The forearm of a serving robot carries the wrist joint to one side, so that the hand can fold past it.

Datum: where the forearm's roll axis z meets the wrist's pitch axis y at right angles.

- Roll joint: a flange 64 mm across and 9 mm thick, entering at z = -164. Its key pin is at 0 degrees, with M3 rim threads at 30, 150, 210 and 330, counted from +y toward -x.
- Pitch joint: a 66 mm spigot, 9 mm long, entering at y = 68 toward +y. Its pin is at 15 degrees, with rim threads at the same four angles, counted from +x toward +z. Behind it the joint is 60 mm wide and reaches y = 121.
- A separate cap closes the outer end, and may stand out to y = 130.
- Five leads, with loops and a 24 x 14 x 6 mm plug, lie inside.
- The wrist swings 124 degrees each way.
- Peak moment: 37 N m. Splashes. 80 a year.

A hollow, swept shape cannot be milled inside, and 80 a year do not pay for a die. I cast it in A356 with a sand core that is held at three open mouths.

The body starts round on the roll axis, 72 mm across, and sweeps to a middle line 86 mm aside. This leaves the space round the pitch axis free for the wrist. The sweep's walls are 4 mm. Round the roll socket 6 mm are cast, of which boring leaves 4 mm. Round the pitch axis 5 mm are cast, of which boring leaves 3 mm at the socket, and the keyway 1.2 mm.

At the neck's thinnest place the section modulus is about 4,000 mm³, so 37 N m gives 9 MPa. Casting sets the wall, not strength.

Two mouths are bored to 64 and 66 mm, each with a keyway and four countersunk screw holes. The third, at y = 106, stays as cast, because it only takes the cap on three M2.5 threads. A bare cast face does not keep splashes out, and the joint's electronics lie right behind it, so I have the cap bedded all round in neutral-cure silicone sealant of the alkoxy kind, over the full 5 mm width of the rim. This kind gives off only alcohol, and neither the acid nor the oxime of other silicones, which can attack the copper inside. Whoever takes the cap off cuts the bed through, cleans both faces and lays a new one. The wide root has room for the leads' loops.

The part in FreeCAD (millimetres):

```python
"""Forearm."""

import math
import FreeCAD as App
import Part
from FreeCAD import Vector

SMALL_R = 36
PITCH_FACE = 31
FOREARM_OUT = 106
FOREARM_ROWS = ((-164, 0, 36, 36), (-148, 0, 36, 36), (-130, 5, 36, 35.5), (-110, 19, 35, 34), (-90, 42, 31, 33), (-70, 66, 25, 32), (-50, 81, 19, 31), (-30, 86, 16, 31), (-8, 86, 16, 31))  # place along the roll axis, middle, half depth, half width
CAST_WALL = 4
CAP_RING_T, RUN_GAP, FLANGE_T, PILOT, SPIGOT_L = 3.5, 1, 9, 1.5, 9
SLIP = 0.03
BACKING_T = 1.5  # ground disc between the flexspline's boss and the output bearing's inner ring
KEY_PIN = (3, 6)
KEYWAY = (1.8, 5, 1)
MODULE_KEY, FLANGE_KEY = 15, 0  # angles of the key pins
FOUR = (30, 150, 210, 330)
ROLLER_W, GEAR_DEPTH = 8, 12.5
SPIGOT_D, FLANGE_D = 66, 64
SMALL_L = ROLLER_W + CAP_RING_T + RUN_GAP + FLANGE_T + BACKING_T + GEAR_DEPTH + PILOT
SUNK = {3: 6.72}  # ISO 10642
PITCH = {2.5: 0.45}
CLEAR = {3: 3.4}
SINK = 0.25  # a countersunk head lies this far under the face
X, Y, Z = Vector(1, 0, 0), Vector(0, 1, 0), Vector(0, 0, 1)
DOWN = Vector(0, 0, -1)


def polar(r, angle, z=0):
    return Vector(r * math.cos(math.radians(angle)), r * math.sin(math.radians(angle)), z)


def evenly(count, start=0):
    return [start + 360 * k / count for k in range(count)]


def frame(at, x_dir, z_dir):
    return App.Placement(at, App.Rotation(x_dir, z_dir.cross(x_dir), z_dir, "ZXY"))


def turned(points, at):
    """Revolves an outline of (radius, z) about the z of a place."""
    corners = [Vector(r, 0, z) for r, z in points]
    solid = Part.Face(Part.makePolygon(corners + corners[:1])).revolve(Vector(), Z, 360)
    solid.Placement = at
    return solid


def clearance(at, m, depth):
    """A countersunk hole with its drill point."""
    r, sink = CLEAR[m] / 2, SUNK[m] / 2 + SINK
    return turned([(0, -1), (sink, -1), (sink, 0), (r, sink - r), (r, depth), (0, depth + 0.6 * r)], at)


def tapped(at, m, depth):
    """A thread of that depth; the drill goes two pitches deeper."""
    r, deep = (m - PITCH[m]) / 2, depth + 2 * PITCH[m]
    return turned([(0, -1), (m / 2, -1), (m / 2, depth), (r, depth), (r, deep), (0, deep + 0.6 * r)], at)


def along_y(y, way=1):
    """The frame of a joint that lies along y."""
    return frame(Vector(0, y, 0), Z if way > 0 else X, Vector(0, way, 0))


def keyway(at, d):
    deep, length, corner = KEYWAY
    width = KEY_PIN[0] + 2 * SLIP
    slot = Part.makeBox(2 * deep, width, length, Vector(-deep, -width / 2, -length))
    slot = slot.makeFillet(corner, [e for e in slot.Edges if e.BoundBox.ZLength > length / 2])
    slot.Placement = at * App.Placement(Vector(d / 2, 0, 0), App.Rotation())
    return slot


def socket(body, at, d, angles, key):
    """Cuts a bore with a broken edge, its side screws and its keyway."""
    key_at = at * App.Placement(Vector(), App.Rotation(Z, key))
    r = d / 2
    body = body.cut(turned([(0, 0), (r + 0.3, 0), (r, -0.3), (r, -SPIGOT_L), (0, -SPIGOT_L)], key_at))
    for a in angles:
        place = at * frame(polar(SMALL_R, a, -SPIGOT_L / 2), polar(1, a + 90), polar(-1, a))
        body = body.cut(clearance(place, 3, SMALL_R - r + 1))
    return body.cut(keyway(key_at, d))


PITCH_MOUTH = PITCH_FACE + SMALL_L
PITCH_CAP_BOLTS = 67.4


def forearm_rows(wall, count=20):
    """The rows at even steps, on a smooth curve through the given ones; with a wall, those of the room inside."""
    rows, out = FOREARM_ROWS, []
    rates = [[(v - u) / (b[0] - a[0]) for u, v in zip(a, b)] for a, b in zip(rows, rows[1:])]
    slopes = [rates[0], *([2 * p * q / (p + q) if p * q > 0 else 0 for p, q in zip(a, b)] for a, b in zip(rates, rates[1:])), rates[-1]]
    for i in range(count):
        z = rows[0][0] + (rows[-1][0] - rows[0][0]) * i / (count - 1)
        k = min(sum(r[0] <= z for r in rows), len(rows) - 1) - 1
        h = rows[k + 1][0] - rows[k][0]
        t = (z - rows[k][0]) / h
        _, y, deep, wide = ((1 + 2 * t) * (1 - t) ** 2 * a + t * (1 - t) ** 2 * h * p + t * t * (3 - 2 * t) * b + t * t * (t - 1) * h * q for a, b, p, q in zip(rows[k], rows[k + 1], slopes[k], slopes[k + 1]))
        thick = wall * (1.5 if i < 2 else 1)  # more metal round the socket
        out.append((z, y, deep - thick * math.hypot(1, (1 - t) * slopes[k][1] + t * slopes[k + 1][1]), wide - thick))
    return out


def forearm_sweep(wall):
    circle = Part.Circle(Vector(), Z, 1).approximateBSpline(0.02, 1, 6, "C0")
    circle = circle.approximateBSpline(0.001, 100, 3, "C0")
    sections = []
    for z, y, deep, wide in forearm_rows(wall):
        poles = [Vector(wide * p.x, y + deep * p.y, z) for p in circle.getPoles()]
        curve = Part.BSplineCurve()
        curve.buildFromPolesMultsKnots(poles, circle.getMultiplicities(), circle.getKnots(), False, circle.Degree)
        sections.append(Part.Wire([curve.toShape()]))
    return Part.makeLoft(sections, True, False, False, 8)


def forearm_body(wall, r):
    barrel = turned([(0, PITCH_MOUTH), (r, PITCH_MOUTH), (r, FOREARM_OUT), (0, FOREARM_OUT)], along_y(0))
    return forearm_sweep(wall).fuse(barrel).removeSplitter()


skin = forearm_body(0, SMALL_R)
room = forearm_body(CAST_WALL, 31)

link = skin.cut(room)
link = socket(link, along_y(PITCH_MOUTH, way=-1), SPIGOT_D, FOUR, MODULE_KEY)
flange_at = App.Placement(Vector(0, 0, FOREARM_ROWS[0][0]), App.Rotation(Z, 90) * App.Rotation(X, 180))
link = socket(link, flange_at, FLANGE_D, FOUR, FLANGE_KEY)

# the last stays as cast; its cap is bedded in neutral-cure alkoxy silicone
for a in evenly(3):
    link = link.cut(tapped(along_y(FOREARM_OUT) * frame(polar(PITCH_CAP_BOLTS / 2, a), X, DOWN), 2.5, 6))

result = link.removeSplitter()
Part.show(result)
```
